Two satellite antennas with built-in compasses stand on the domed plastic canopy of a farm drone, and each needs a mount; that makes 2,000 a year. The canopy offers a flat pad 36 mm across with an 8 mm hole for the lead and three 3.2 mm holes on an 8 mm radius, at 20°, 160° and 270°. The antenna weighs 45 g. It has a flat base 54 mm across and M3 threads in the same pattern. Towards the machine's middle the dome rises 1.2 mm above the pad at 27 mm from the mount's axis, so the base can't lie on the pad. A rubber seal, 27 mm across and 1 mm thick, with the same holes, lies on the pad and should be squeezed to 0.8 mm. Spray and rain must stay out of the canopy.

The antenna has to clear the dome, keep its heading and not disturb its compass. Aluminium is non-magnetic, and a round spacer is quick to turn from bar.

The stem is 9 mm high, which lifts the base about 8.6 mm above the dome where it comes nearest. It is 24 mm across and flares to a 34 mm foot that stays on the 36 mm pad. The foot has a recess 0.8 mm deep, so its rim meets the canopy just when the 1 mm seal is squeezed by a fifth. Tightening further can't crush the rubber.

The joint at the top is sealed with silicone. Left dry, it would let water creep in between stem and antenna, run down the bore and pass through the lead's hole into the canopy. Before the antenna is screwed on, the stem's top gets an unbroken bead of neutral-cure silicone on the 2.4 mm wide land outside the screw holes, which shuts off these holes as well as the bore. The screws are tightened while the bead is wet. Whoever changes an antenna has to cut the old bead, clean both faces and lay a new one.

Three 3.2 mm holes let the screws pass through to the antenna. Their uneven spacing allows only one heading. The 10 mm bore is wider than the seal's 8 mm hole, so the lead lies against rubber and not on a metal edge. The piece is anodised against farm chemicals.

CAD program (OpenSCAD, mm):

```openscad
// Antenna mount. A hollow spacer through which the antenna is screwed to the canopy; its rim seats round the seal.
// z = 0 is the recess's floor, on the squeezed seal; the canopy's pad is at z = -0.8.

$fn = 96;
eps = 0.01;

GNSS_STEM = 9;
GNSS_WAY = 8;
GNSS_SEAL = 27;
GNSS_SCREW_R = 8;
GNSS_SCREW_ANGLES = [20, 160, 270];  // unevenly spaced: a compass fits only facing the nose
WASHER_GAP = 0.8;

MOUNT_BORE = GNSS_WAY + 2;  // wider than the seal's hole, so that the lead lies on rubber
MOUNT_OUTLINE = [[12, GNSS_STEM], [12, 3.5], [17, 2], [17, -WASHER_GAP]];  // the top's land outside the screw holes takes a bead of silicone


// Round bodies at polar spots: d across, from start to end.
module rounds(r, angles, d, start, end) {
    for (a = angles)
        rotate([0, 0, a])
            translate([r, 0, start])
                cylinder(d = d, h = end - start);
}


difference() {
    rotate_extrude()
        polygon(concat(
            [[MOUNT_BORE / 2, GNSS_STEM]],
            MOUNT_OUTLINE,
            [
                [GNSS_SEAL / 2 + 1, -WASHER_GAP],
                [GNSS_SEAL / 2 + 1, 0],
                [MOUNT_BORE / 2, 0]
            ]
        ));
    rounds(GNSS_SCREW_R, GNSS_SCREW_ANGLES, 3.2, -eps, GNSS_STEM + eps);
}
```
